- Ties a belt buckle to the right wing of a waist-worn housing.
- Datum: centre of the clamp plate on the wing's inner face.
- Clamp plate: 10 mm wide, 38 mm high, 2 mm thick, held to the wing by two countersunk M3 screws 28 mm apart in height. Their heads are 6.7 mm across.
- Buckle: a 3 mm bar for 38 mm webbing, its middle 22 mm higher than the datum and about 45 mm further back round the wing's edge, which is curved to a 60 mm radius.
- Load: a belt pull of about 165 N, from 7 N m of hip torque on this side over a 42 mm lever.
- Lies against the wearer's side under a pad; sweat and repeated flexing.
- 2,000 a year.

Cloth held only by two screw holes could tear out in time under 165 N. I make the tab a closed loop that runs round the clamp plate at one end and the buckle's bar at the other, so that the plate's edge takes the pull and the screws only hold the plate. That edge is square as drawn and would chafe through the cloth in time, so I ask the clamp plate's designer to round the plate's two long edges to 0.5 mm on both faces before it is made. The tab's fold has an inner radius of 1.05 mm, which leaves room for the 2 mm plate.

The buckle sits 22 mm higher than the clamp. Straight webbing would skew on the bar, so the tab is cut from heavy cloth, 1 mm thick, on a steel-rule die. Each ply rises from clamp to buckle and meets both squarely. It is 38 mm high throughout, which leaves about 30 mm measured square to the slope, and about 141 mm long when flat. The ends overlap by some 30 mm and are bar-tacked.

The ply against the wing has 3.4 mm holes for the screws' shanks. The ply over the plate has 7.1 mm holes, so that the heads pass through and seat on metal, not cloth. These larger holes leave only 1.4 mm of cloth to the upper and lower edges, where a raw cut would soon fray. I therefore choose polyester with a coated back, which holds the threads together, and have the edges and holes sealed with heat, one more step after the die. Should a strip still tear, the 21 mm between the holes carry the ply's half of the pull, about 4 N per mm.

The part in CadQuery (millimetres):

```python
"""Anchor tab, as it lies on the wing. The origin is on the hip axis, in the middle of the housing: x runs to the wearer's back, y to the wearer's right, z up. The clamp plate's centre is at about (57, 112, 19)."""

import math
import cadquery as cq

BELLY_X, BELLY_FLAT = 30, 42
BELLY_BEND, BELLY_LAND, BELLY_TIP = (-36, 110), 16, (-24, 60)
CLAMP_Z, CLAMP_PITCH = 19, 28
BELT_WEB = 38
WEB_T = 1  # polyester cloth with a coated back, its edges and holes sealed with heat
BAR_D = 3
BUCKLE_Z = 41  # of the belt's buckle
CLAMP = (10, 38, 1.5)
CLAMP_T = 2
CLEAR = {2: 2.4, 2.5: 2.9, 3: 3.4, 4: 4.5}
SUNK_HEAD = {2: 4.48, 2.5: 5.6, 3: 6.72}  # ISO 10642


def sin(degrees):
    return math.sin(math.radians(degrees))


def cos(degrees):
    return math.cos(math.radians(degrees))


def rounded_polygon(corners):
    """A face through corners (x, y, radius)."""
    face = cq.Face.makeFromWires(cq.Wire.makePolygon([cq.Vector(x, y) for x, y, _ in corners], close=True))
    for x, y, radius in corners:
        if radius:
            corner = min(face.Vertices(), key=lambda v: (v.Center() - cq.Vector(x, y)).Length)
            face = face.fillet2D(radius, [corner])
    return face


class Track:
    """A line seen from above, of straights (length) and arcs (angle, radius), that a wall or a strap follows. Left is positive."""

    def __init__(self, start, heading, steps):
        self.legs, self.length = [], 0
        x, y = start
        for step in steps:
            angle, radius = step if isinstance(step, tuple) else (0, 0)
            length = abs(math.radians(angle)) * radius if angle else step
            self.legs.append((self.length, length, x, y, heading, angle))
            self.length += length
            x, y, heading = self.at(self.length)

    def at(self, s, left=0.0):
        begin, length, x, y, heading, angle = next((leg for leg in self.legs if s <= leg[0] + leg[1]), self.legs[-1])
        turn = angle * (s - begin) / length
        chord = 2 * length / math.radians(angle) * sin(turn / 2) if angle else s - begin
        x, y, heading = x + chord * cos(heading + turn / 2), y + chord * sin(heading + turn / 2), heading + turn
        return x - left * sin(heading), y + left * cos(heading), heading

    def edges(self, left):
        spots = [[cq.Vector(*self.at(begin + length * t, left)[:2]) for t in (0, 0.5, 1)] for begin, length, *_ in self.legs]
        return [cq.Edge.makeThreePointArc(*p) if leg[5] else cq.Edge.makeLine(p[0], p[2]) for leg, p in zip(self.legs, spots)]

    def wall(self, a, b, z0, z1):
        """The wall between the offsets a and b."""
        ends = [cq.Edge.makeLine(cq.Vector(*self.at(s, a)[:2]), cq.Vector(*self.at(s, b)[:2])) for s in (0, self.length)]
        face = cq.Face.makeFromWires(cq.Wire.assembleEdges(self.edges(a) + self.edges(b) + ends))
        return cq.Solid.extrudeLinear(face.moved(cq.Location(cq.Vector(0, 0, z0))), cq.Vector(0, 0, z1 - z0))

    def wrap(self, flat, a, b):
        """A flat pattern (length along the track, height) laid on the wall between the offsets a and b."""
        box = flat.BoundingBox()

        def knife(wire):
            faces = []
            for edge in wire.Edges():
                headings = [self.at(edge.positionAt(k / 20).x)[2] for k in range(21)]
                turn = sum(abs(h1 - h0) for h0, h1 in zip(headings, headings[1:]))
                count = int(max(8, edge.Length() / 6, turn / 2.5))
                spots = [edge.positionAt(k / count) for k in range(count + 1)]
                sides = [
                    cq.Edge.makeSpline([cq.Vector(*self.at(p.x, left)[:2], p.y) for p in spots], parameters=[float(k) for k in range(count + 1)])
                    for left in (a - 0.15, b + 0.15)
                ]
                faces.append(cq.Face.makeRuledSurface(*sides))
            return cq.Shell.makeShell(faces)

        wall = self.wall(a, b, box.ymin - 5, box.ymax + 5)
        cloth = min(wall.split(knife(flat.outerWire())).Solids(), key=lambda s: s.BoundingBox().zlen)
        for hole in flat.innerWires():
            cloth = max(cloth.split(knife(hole)).Solids(), key=lambda s: s.Volume())
        return cloth


BELLY = Track((BELLY_X, 0), 90, [BELLY_FLAT, BELLY_BEND, BELLY_LAND, BELLY_TIP, 45])  # the right half
LOOP_R = BAR_D / 2 + WEB_T / 2 + 0.05
CLAMP_SINK = SUNK_HEAD[3] + 0.2
FOLD_R, TAB_R, TAB_LAND = (CLAMP_T + WEB_T) / 2 + 0.05, LOOP_R + 0.2, (BELLY_LAND + CLAMP[0]) / 2
_x, _y, _heading = BELLY.at(BELLY.legs[4][0] + 9, -WEB_T / 2 - 2 * FOLD_R)
_turn, _radius = BELLY_TIP[0], BELLY_TIP[1] - WEB_T / 2
TAB_LINE = Track((_x, _y), _heading + 180, [9, (-_turn, _radius - 2 * FOLD_R), TAB_LAND, (-180, FOLD_R), TAB_LAND, (_turn, _radius), 12, (-180, TAB_R), 12, (-_turn, _radius - 2 * TAB_R)])
TAB_FOLD, TAB_BAR = (TAB_LINE.legs[k][0] + TAB_LINE.legs[k][1] / 2 for k in (3, 7))


def tab_flat():
    """Each ply rises from the right wing's clamp to the buckle; the screws' heads pass the upper one."""
    middle = [(0.5, BUCKLE_Z, 1), (TAB_FOLD - 42, BUCKLE_Z, 6), (TAB_FOLD - 15, CLAMP_Z, 6), (TAB_FOLD + 15, CLAMP_Z, 6), (TAB_BAR - 13, BUCKLE_Z, 6), (TAB_BAR + 13, BUCKLE_Z, 6),
              (TAB_LINE.length - 0.5, CLAMP_Z + 1, 1)]
    outline = rounded_polygon([(s, z - k * BELT_WEB / 2, r) for k in (1, -1) for s, z, r in middle[::k]])
    holes = []
    for side, d in ((1, CLEAR[3]), (-1, CLAMP_SINK + 0.2)):
        for k in (-1, 1):
            centre = cq.Vector(TAB_FOLD + side * (math.pi * FOLD_R + CLAMP[0]) / 2, CLAMP_Z + k * CLAMP_PITCH / 2)
            holes.append(cq.Wire.makeCircle(d / 2, centre, cq.Vector(0, 0, 1)))
    return cq.Face.makeFromWires(outline.outerWire(), holes)


track = TAB_LINE
flat = tab_flat()
a = -WEB_T / 2
b = WEB_T / 2

result = cq.Workplane(obj=track.wrap(flat, a, b))
```
